- Number needed: 20,000 a year.
- The part holds a loose 12 mm steel ball under the front of a small robot car, as its third support. The ball must roll every way, go in by hand and stay in when the car is lifted.
- Datum: the deck's underside, 16.5 mm above the floor. The ball's centre is therefore 10.5 mm down.
- Fixing: two M2.5 screws, 17 mm apart and in line with the ball's centre, come up from below through slots in the 1.5 mm deck. Their heads are 5 mm in diameter.
- Room: 30 × 25 mm in plan; stay 2 mm clear of the floor.
- Load: 20 N down through the ball; up to 0.6 m/s on dusty hard floors.
- The shop's moulds open in one direction only, with no side cores.

The ball slides in its socket and has to snap past something springy, which suits PA6. The cage is injection moulded.

Four fingers, parted by arched windows 5.4 mm wide, surround the ball with 0.15 mm of play on diameter. Each ends in a lip 1.4 mm wide. The mouth across the lips is 11.6 mm, so each lip holds the 12 mm ball by 0.2 mm. The load goes into a small flat at the top of the socket.

Lips like these are undercut from below. A window above each one, open at the deck face, lets that mould half form the lip's inner side and draw straight off. The two halves shut on each other at 3°.

A hollow under the deck keeps about 1.6 mm of wall over the socket. Screw heads sink 0.8 mm into the 3.8 mm base. The cage is 13.3 mm high and clears the floor by 3.2 mm.

The model, in CadQuery:

```python
"""Castor cage, drawn upside down: z = 0 is the face against the deck's underside, +z points to the floor, and the ball's centre is on the z axis."""

from math import asin, cos, radians, sin, tan
import cadquery as cq

DRAFT = 0.75  # degrees, on moulded walls
FINE_DRAFT = 0.55  # in bores
SHUT_OFF = 3  # where one half of a mould shuts on the other
LEAD_IN = 0.3  # what the mouth widens from the lips to the cage's end, on radius
SHEET = 1.5  # the deck's thickness
DECK_GAP = 24
CASTOR_SCREW = (2.5, 10, 5, 2.1)
WHEEL_D = 60
CASTOR_PITCH = 17
BALL_D, BALL_PLAY = 12, 0.15
CAGE_BASE = (24.2, 10.4, 18.2)  # length, width at the ears, width of its lozenge in the middle
CAGE_EAR_R = 2.6
CAGE_BASE_THICK = 3.8
CAGE_BODY = (15.8, 15, 4.5)  # the fingers, where they leave the base
CAGE_BLEND = 1  # along the fingers' edges
CAGE_HEIGHT = 13.3
CAGE_MOUTH = 11.6  # across the lips, which the ball snaps past
LIP_WIDTH = 1.4  # one lip on each finger
LIP_WINDOW_R = 4.1  # inner side of the window that opens each lip to the deck, so that the mould has no undercut
CAGE_SINK = 0.8  # for the screws' heads
CAGE_HOLLOW, CAGE_HOLLOW_DEPTH = (12.4, 8.6, 1.8), 4.8  # under the deck
CAGE_WALL, CAGE_FLUTE_WALL = 1.6, 1.2  # from the hollow to the socket, and to the flutes
SCALLOP_R, SCALLOP_FLOOR = 5, 5.9
ARCH_WIDTH, ARCH_TOP = 5.4, 5.2
AXLE_Z = WHEEL_D / 2
LOWER_Z = AXLE_Z - DECK_GAP / 2 - SHEET  # the deck's underside, above the floor
BALL_Z = LOWER_Z - BALL_D / 2  # in the cage's coordinates
SOCKET_R = (BALL_D + BALL_PLAY) / 2
LIP_Z = BALL_Z + (SOCKET_R**2 - CAGE_MOUTH**2 / 4) ** 0.5


def widening(length):
    """What a finely drafted bore gains in diameter over a length."""
    return 2 * abs(length) * tan(radians(FINE_DRAFT))


def drafted(diameter, narrow_z, wide_z):
    """A finely drafted bore along z, which has its diameter at the narrow end."""
    length = wide_z - narrow_z
    cone = cq.Solid.makeCone(
        diameter / 2,
        (diameter + widening(length)) / 2,
        abs(length),
        cq.Vector(0, 0, narrow_z),
        cq.Vector(0, 0, length),
    )
    return cq.Workplane(obj=cone)


def fluted(outline, height, count, radius):
    """A drafted block with round flutes down two or four of its sides, and their edges blended."""
    flute = cq.Solid.makeCone(radius, radius + height * tan(radians(2 * DRAFT)), height)
    slab = cq.Workplane("XY").box(
        2 * CAGE_BASE[0], 2 * CAGE_BASE[0], height, centered=(True, True, False)
    )
    return (
        cq.Workplane("XY")
        .placeSketch(outline)
        .extrude(height + 1, taper=2 * DRAFT)
        .intersect(slab)
        .polarArray(SCALLOP_FLOOR + SCALLOP_R, 90, 360, count)
        .eachpoint(lambda loc: flute.moved(loc), combine="cut")
        .edges()
        .filter(
            lambda e: e.BoundingBox().zlen > height / 2
            and abs(e.Center().x) < CAGE_BODY[0] / 2
        )
        .fillet(CAGE_BLEND)
    )


def lip_strips():
    """Two drafted strips across the diagonals, as wide as the lips."""
    top = LIP_WIDTH / 2
    foot = top + CAGE_HEIGHT * tan(radians(SHUT_OFF))
    strip = (
        cq.Workplane("XZ")
        .polyline([(-foot, 0), (foot, 0), (top, CAGE_HEIGHT), (-top, CAGE_HEIGHT)])
        .close()
        .extrude(BALL_D, both=True)
        .rotate((0, 0, 0), (0, 0, 1), 45)
    )
    return strip.union(strip.rotate((0, 0, 0), (0, 0, 1), 90))


def cage_hollow():
    """All that is cored from the deck's side: a hollow that keeps the walls even over the ball, and a window up to each lip."""
    lip, equator = (CAGE_MOUTH / 2, LIP_Z), (SOCKET_R, BALL_Z)
    halfway = asin((LIP_Z - BALL_Z) / SOCKET_R) / 2
    windows = (
        cq.Workplane("XZ")
        .moveTo(*lip)
        .threePointArc(
            (SOCKET_R * cos(halfway), BALL_Z + SOCKET_R * sin(halfway)), equator
        )
        .lineTo(SOCKET_R + BALL_Z * tan(radians(DRAFT)), 0)
        .lineTo(LIP_WINDOW_R, 0)
        .lineTo(LIP_WINDOW_R + LIP_Z * tan(radians(SHUT_OFF)), LIP_Z)
        .close()
        .revolve(360, (0, 0, 0), (0, 1, 0))
        .intersect(lip_strips())
    )
    outline = (
        cq.Sketch()
        .rect(*CAGE_HOLLOW[:2])
        .vertices()
        .fillet(CAGE_HOLLOW[2])
        .reset()
        .parray(SCALLOP_FLOOR + SCALLOP_R, 0, 360, 2)
        .circle(SCALLOP_R + CAGE_FLUTE_WALL, mode="s")
        .reset()
    )
    dome = (
        cq.Workplane("XY")
        .sphere(SOCKET_R + CAGE_WALL)
        .rotate((0, 0, 0), (0, 1, 0), -90)
        .translate((0, 0, BALL_Z))
    )
    return (
        cq.Workplane("XY")
        .placeSketch(outline)
        .extrude(CAGE_HOLLOW_DEPTH, taper=DRAFT)
        .cut(dome)
        .union(windows)
    )


# between the lips, the socket runs straight out from its equator
mouth = drafted(2 * SOCKET_R, BALL_Z, CAGE_HEIGHT).cut(lip_strips())

# sweeps from the ears to the fingers
x, ear, middle = (size / 2 for size in CAGE_BASE)
base = (
    cq.Sketch()
    .polygon([(x, -ear), (x, ear), (0, middle), (-x, ear), (-x, -ear), (0, -middle), (x, -ear)])
    .vertices("<X or >X")
    .fillet(CAGE_EAR_R)
    .reset()
)
body = cq.Sketch().rect(*CAGE_BODY[:2]).vertices().fillet(CAGE_BODY[2]).reset()

# socket, with the flat that the ball bears on, the lips and their lead-in
pad = ((SOCKET_R**2 - BALL_D**2 / 4) ** 0.5, BALL_Z - BALL_D / 2)
lip = (CAGE_MOUTH / 2, LIP_Z)
socket = (
    cq.Workplane("XZ")
    .moveTo(*pad)
    .threePointArc((SOCKET_R, BALL_Z), lip)
    .lineTo(lip[0] + LEAD_IN, CAGE_HEIGHT)
    .lineTo(0, CAGE_HEIGHT)
    .lineTo(0, pad[1])
    .close()
    .revolve(360, (0, 0, 0), (0, 1, 0))
)

cage = (
    fluted(base, CAGE_BASE_THICK, 2, SCALLOP_R)
    .union(
        fluted(body, CAGE_HEIGHT - CAGE_BASE_THICK, 4, SCALLOP_R + 0.15)
        .translate((0, 0, CAGE_BASE_THICK))
    )
    .cut(socket)
    .cut(mouth)
    .cut(cage_hollow())
)

half, spring = ARCH_WIDTH / 2, ARCH_TOP + ARCH_WIDTH / 2
foot = half + widening(CAGE_HEIGHT - spring) / 2
for plane in ("XZ", "YZ"):  # arched windows, which part the four fingers
    arch = (
        cq.Workplane(plane)
        .moveTo(-half, spring)
        .threePointArc((0, ARCH_TOP), (half, spring))
        .lineTo(foot, CAGE_HEIGHT)
        .lineTo(-foot, CAGE_HEIGHT)
        .close()
        .extrude(CAGE_BODY[0], both=True)
    )
    cage = cage.cut(arch)

cage = (
    cage.copyWorkplane(cq.Workplane("XY", origin=(0, 0, CAGE_BASE_THICK)))
    .pushPoints([(-CASTOR_PITCH / 2, 0), (CASTOR_PITCH / 2, 0)])
    .cboreHole(
        CASTOR_SCREW[0] + 2 * 0.15,
        CASTOR_SCREW[2] + 2 * 0.1,
        CAGE_SINK,
        CAGE_BASE_THICK,
    )
)

result = cage
```
